Needed: the moving block that joins a ball nut, four rail carriages and two arms carrying a pipetting head. Zero is the screw's axis at the level of the nut flange's underside, with the lift at its top; y points to the rear.

- Nut: body 18 x 23 mm below a flange with flats 22 mm apart, facing front and rear. Four M4 holes on a 13.5 mm radius, 30 degrees off the x axis. Screw 10 mm.
- Carriages: 32 mm wide, faces at y = 11, centres at x = ±42 and z = -23 and -89. M3 threads, 4 mm deep, at ±12.5 mm across and ±10 mm in height. Each carries 1,410 N.
- Arms: inner faces at x = ±71. Each brings 950 N upward, 98 mm in front of the screw.
- Stops: a shelf at z = 0, with a 38.2 mm opening that takes the nut's flange, and pins at z = -202. Travel 92 mm.
- A panel stands at y = -21.5.
- The head must return to its place after service.
- 300 a year.

Everything meets in one block, 142 x 22 x 110 mm, milled from aluminium 6061 and black anodised. The width is the distance between the arms. The height is what the stops leave: 202 - 92 = 110 mm.

The nut sets the thickness. Its bore is 18.25 mm, which leaves 1.9 mm of metal in front and behind, and its flats lie flush with both faces. The 0.25 mm of play lets the nut settle on the screw's axis before its screws are tightened.

Sixteen M3 screws go through to the carriages. Their heads are sunk 13.5 mm, which leaves 8.5 mm to clamp, so M3 x 12 screws enter 3.5 mm of the 4 mm threads. Two 3 mm pins locate the carriages on one rail.

Each side takes four M6 screws and two 6 mm dowels, 47 mm apart. If the dowels alone held an arm's moment, each would carry 950 x 98 / 47 = 1,980 N. Pressed in 9 mm deep, that is 37 MPa on the hole.

The part in CadQuery (millimetres):

```python
"""Bridge. z = 0 is its underside, 110 mm below the brief's zero."""

from math import cos, radians, sin
import cadquery as cq


def grid(us, vs):
    return [(u, v) for u in us for v in vs]


def pair(a, middle=0):
    return middle - a, middle + a


def ring(radius, count, start=0):
    return [(radius * cos(a), radius * sin(a)) for a in (radians(start + 360 * k / count) for k in range(count))]


def shifted(points, du, dv):
    return [(u + du, v + dv) for u, v in points]


PITCH = {3: 0.5, 4: 0.7, 5: 0.8, 6: 1}
CLEAR = {3: 3.4, 4: 4.5, 5: 5.5, 6: 6.6}
HEAD_ROOM = {3: 6, 4: 8, 5: 10}
PIN_FIT = 0.02
BALL_SCREW_D = 10
BALL_NUT_D = 18
BALL_NUT_L = 28
BALL_FLANGE_T = 5
BALL_NUT_HOLES = ring(13.5, 2, 30) + ring(13.5, 2, 150)
GUIDE_H = 16
CARRIAGE_W = 32
CARRIAGE_HOLES = grid(pair(10), pair(12.5))
DOWEL_D = 6
DOWEL_IN = 9
DATUM_D = 3
DATUM_IN = 5
CARRIAGE_DATUM = (CARRIAGE_W + DATUM_D) / 2
COLUMN_Y = 75
REAR_Y = 187
FRAME_Y = (COLUMN_Y + REAR_Y) / 2
ARM_X = 75
FRAME_TOP = 376
UPRIGHT_T = 12
UPRIGHT_FRONT = FRAME_Y - UPRIGHT_T / 2
BRIDGE_T = 22
BRIDGE_H = 110
ARM_T = 8
BRIDGE_W, BRIDGE_Y, BRIDGE_Z = 2 * ARM_X - ARM_T, UPRIGHT_FRONT - GUIDE_H - BRIDGE_T / 2, FRAME_TOP - BRIDGE_H
LIFT_RAILS = pair(42)
LIFT_Z = 320
LIFT_CARRIAGES = grid(LIFT_RAILS, pair(33, LIFT_Z))
BRIDGE_SCREWS, BRIDGE_GRIP = [(x + v, z + u) for x, z in LIFT_CARRIAGES for u, v in CARRIAGE_HOLES], 8.5
BRIDGE_PINS = grid([LIFT_RAILS[1] - CARRIAGE_DATUM], pair(33, LIFT_Z))
ARM_SCREWS, ARM_DOWELS = grid([BRIDGE_Y], pair(33, LIFT_Z) + pair(14, LIFT_Z)), grid([BRIDGE_Y], pair(23.5, LIFT_Z))


def drill(body, face, points, d, depth):
    return body.copyWorkplane(face).pushPoints(points).hole(d, depth)


def tap(body, face, points, m, depth):
    body = drill(body, face, points, m, depth)
    return drill(body, face, points, m - PITCH[m], depth + 3 * PITCH[m])


front = cq.Workplane("XZ", origin=(0, -BRIDGE_T / 2, 0))
top = cq.Workplane("XY", origin=(0, 0, BRIDGE_H))
sides = [
    cq.Workplane(cq.Plane(origin=(s * BRIDGE_W / 2, 0, 0), xDir=(0, s, 0), normal=(s, 0, 0)))
    for s in (-1, 1)
]

bridge = (
    cq.Workplane("XY")
    .box(BRIDGE_W, BRIDGE_T, BRIDGE_H, centered=(True, True, False))
    .copyWorkplane(front)
    .pushPoints(shifted(BRIDGE_SCREWS, 0, -BRIDGE_Z))
    .cboreHole(CLEAR[3], HEAD_ROOM[3], BRIDGE_T - BRIDGE_GRIP, BRIDGE_T)
)

# The pins are pressed in 5 mm; their holes are 1 mm deeper.
pins = (
    cq.Workplane("XZ", origin=(0, BRIDGE_T / 2, 0))
    .pushPoints(shifted(BRIDGE_PINS, 0, -BRIDGE_Z))
    .circle((DATUM_D - PIN_FIT) / 2)
    .extrude(DATUM_IN + 1)
)
bridge = bridge.cut(pins)

bridge = drill(bridge, top, [(0, 0)], BALL_SCREW_D + 1, BRIDGE_H)
bridge = drill(bridge, top, [(0, 0)], BALL_NUT_D + 0.25, BALL_NUT_L - BALL_FLANGE_T + 1)  # the nut finds its place on the screw
bridge = tap(bridge, top, BALL_NUT_HOLES, 4, 8.5)

for side in sides:
    bridge = drill(bridge, side, shifted(ARM_DOWELS, -BRIDGE_Y, -BRIDGE_Z), DOWEL_D - PIN_FIT, DOWEL_IN + 1)
    bridge = tap(bridge, side, shifted(ARM_SCREWS, -BRIDGE_Y, -BRIDGE_Z), 6, 11.5)

result = bridge
```
